Design the wall between the greased gear and the motor of a robot joint. It also locates the motor shaft's front bearing.

- Datum: rear face of the flexible gear's brim; "ahead" is toward the gear.
- Brim: 74 to 90 mm diameter, clamped by twelve M3 screws on 84 mm. The motor housing's seat is 3 mm behind the datum, in a 90.01 mm bore.
- Gear hat: 49 mm bore, flexing up to 0.3 mm inward. A turning bearing inside it ends 21.5 mm ahead.
- Shaft bearing: 30 × 42 × 7 mm, from 9 to 16 mm ahead, held both ways. The shaft is 33 mm across just ahead of it.
- Seal: 35 × 42 × 4 mm, on a 35 mm sleeve that runs from 9 mm ahead to 7 mm behind.
- Thrust on the bearing: about 400 N in an emergency stop.
- The bearing must stay centred on the housing bore within 0.02 mm.
- Grease on one side, dry on the other; both clamped faces sealed.
- 1,000 a year.

The bearing has to sit inside the gear hat, so a 47.5 mm nose reaches 19.5 mm ahead of a 3 mm plate. It clears the round hat by 0.75 mm a side, still 0.45 mm where the hat flexes inward, and the turning bearing by 2 mm.

The piece is turned from 6061. Pilot and bearing seat are cut in one chucking, which keeps them concentric. The rim is 90.04 mm, a 0.03 mm press in the housing, so no play is left to move the shaft.

The bearing backs onto a 39 mm shoulder. Ahead of it, a snap ring without lugs sits in a 43.2 × 1.6 mm groove; lugs would reach toward the turning shaft. A shim takes up the end play. In an emergency stop the groove's flank sees 400 / 80 = 5 MPa.

The seal presses in from the rear. Each face of the plate has an O-ring groove 0.75 mm deep, inside the screw circle, which leaves 1.5 mm between them.

The part in build123d (millimetres):

```python
"""Front shield. Holds the located bearing, in a K6 seat, and the seal between gear and motor.

z runs rearward, from the gear to the motor; the brief's datum, the rear face of the brim, is at z = 28.
"""

from math import cos, radians, sin
from build123d import *

CLOSE = 0.01                    # of the housing's bore over the gear's brim
SHIELD_TIGHT = 0.03             # of the shield in the housing, whose pilot the stator's shrink fit opens
EDGE = 0.3
LEAD = 0.5
M3_CLEAR = 3.4
GEAR_D = 90
BRIM_PCD = 84
BRIM_SCREWS = 12
SHIELD_Z = 28
SHIELD_END_Z = 31
GROOVE_W = 1.5
GROOVE_DEPTH = 0.75
STACK_RING_D = 74
STRETCH = 1.02      # a ring in a face clings to its groove's inner wall
SEAT_D = 42
BALL_W = 7
ABUTMENT_D = 39
FRONT_BALL_Z = 12
GEAR_SEAL_Z = 26
NOSE_D, NOSE_Z = 47.5, 8.5
SNAP_D = 43.2
SNAP_GROOVE_W = 1.6
SNAP_T = 1.5
BALL_SHIM_T = 0.2
SNAP_Z = FRONT_BALL_Z - BALL_SHIM_T - SNAP_T
SNAP_END_Z = SNAP_Z + SNAP_GROOVE_W


def polar(radius, angle):
    return radius * cos(radians(angle)), radius * sin(radians(angle))


def circle_of(pcd, count, first=0):
    return [polar(pcd / 2, first + 360 * k / count) for k in range(count)]


def contour(corners):
    """Points (radius, z) of a turned contour. A corner is (diameter, z), or (diameter, z, chamfer)."""
    points = []
    for k, (d, z, *broken) in enumerate(corners):
        here = Vector(d / 2, z)
        if not broken:
            points.append((here.X, here.Y))
            continue
        for other in (corners[k - 1], corners[(k + 1) % len(corners)]):
            point = here + (Vector(other[0] / 2, other[1]) - here).normalized() * broken[0]
            points.append((point.X, point.Y))
    return points


def section(corners):
    """The half section of a turned piece."""
    with BuildSketch(Plane.XZ) as half:
        with BuildLine():
            Polyline(contour(corners), close=True)
        make_face()
    return half.sketch


def band(bore, outside, start, end, edge=0):
    """The half section of a plain ring, or of a groove."""
    corners = [(bore, start), (outside, start), (outside, end), (bore, end)]
    return section([(*corner, edge) for corner in corners] if edge else corners)


def stretched(ring_d):
    return round(ring_d * STRETCH, 1)


def face_groove(ring_d, face, into):
    """The half section of a groove for an O-ring in a face."""
    return band(stretched(ring_d), stretched(ring_d) + 2 * GROOVE_W, face, face + into * GROOVE_DEPTH)


def drill(places, d, start, end):
    """Flat-bottomed or through holes along z."""
    with Locations(*[(x, y, (start + end) / 2) for x, y in places]):
        Cylinder(d / 2, abs(end - start), mode=Mode.SUBTRACT)


BRIM_HOLES = circle_of(BRIM_PCD, BRIM_SCREWS)
GEAR_SEAT_D = GEAR_D + CLOSE
SHIELD_D = GEAR_SEAT_D + SHIELD_TIGHT
FRONT_SHIELD = [(SEAT_D, NOSE_Z, LEAD), (NOSE_D, NOSE_Z, LEAD), (NOSE_D, SHIELD_Z), (SHIELD_D, SHIELD_Z, EDGE),
                (SHIELD_D, SHIELD_END_Z, LEAD), (SEAT_D, SHIELD_END_Z, LEAD), (SEAT_D, GEAR_SEAL_Z), (ABUTMENT_D, GEAR_SEAL_Z),
                (ABUTMENT_D, FRONT_BALL_Z + BALL_W), (SEAT_D, FRONT_BALL_Z + BALL_W)]

with BuildPart() as part:
    revolve(section(FRONT_SHIELD), Axis.Z)
    revolve(band(ABUTMENT_D, SNAP_D, SNAP_Z, SNAP_END_Z), Axis.Z, mode=Mode.SUBTRACT)
    revolve(face_groove(STACK_RING_D, SHIELD_Z, 1), Axis.Z, mode=Mode.SUBTRACT)
    revolve(face_groove(STACK_RING_D, SHIELD_END_Z, -1), Axis.Z, mode=Mode.SUBTRACT)
    drill(BRIM_HOLES, M3_CLEAR, SHIELD_Z, SHIELD_END_Z)

result = part.part
```
